- A removable side leaf of a field carrier hangs on arms that slide into the open ends of the frame's tubes. This pad takes up the slack under an arm, just inside the mouth.
- The frame tube is 42 mm square inside, with 4 mm inner corner radii.
- The arm is a 40 mm square tube with 8 mm outer corner radii. It bears on the upper wall, which leaves 2 mm below it.
- The pad travels with the arm, which must slide in and out by hand.
- A loaded leaf presses it down with up to 1.7 kN.
- Both tubes are coated. Dust and water get in.
- 120 a year.

Without a pad, the arm would drop 2 mm at the mouth before it found support. A 1.5 mm plate of S355 leaves 0.5 mm. The coats on four faces take about 0.3 mm of that, and the rest lets the arm slide by hand, but only if both tubes have their nominal size. Cold-formed tubes may be off by 0.5 mm in width and by 10% in wall. With a frame tube of 50 x 4 mm, the 2 mm can come out anywhere from 0.2 to 3.8 mm. So measure the gap on each batch of tubes before the pads are cut, and take the thickest sheet that still leaves 0.5 mm. Under a gap of 1.5 mm, not even a 1 mm sheet does, and the arm needs a roomier frame tube.

It is 40 mm long and 26 mm wide. The frame tube's lower wall is flat over 34 mm, so the pad stays off the corner radii and rests on its whole face. Less its hole, that face is about 950 mm², and 1.7 kN gives 1.8 MPa on average.

A 10 mm hole in the middle takes a plug weld to the arm. The outer edges then need no bead, which would foul the tube. The plug is ground flush with the pad, since its crown would foul the tube too. The corners have a 4 mm radius, so they don't dig into the coating as the arm goes in. Laser cutting gives the whole outline, and tumbling takes off the burr that would scratch.

The model, in CadQuery:

```python
"""Stub pad."""

import cadquery as cq

STUB_PAD = (40, 26, 1.5)  # carries the stub in the crossmember's mouth

result = (
    cq.Workplane("XY")
    .box(*STUB_PAD, centered=(True, True, False))
    .edges("|Z")
    .fillet(4)
    .faces(">Z")
    .workplane(origin=(0, 0, 0))
    .hole(10)  # for a plug weld
)
```
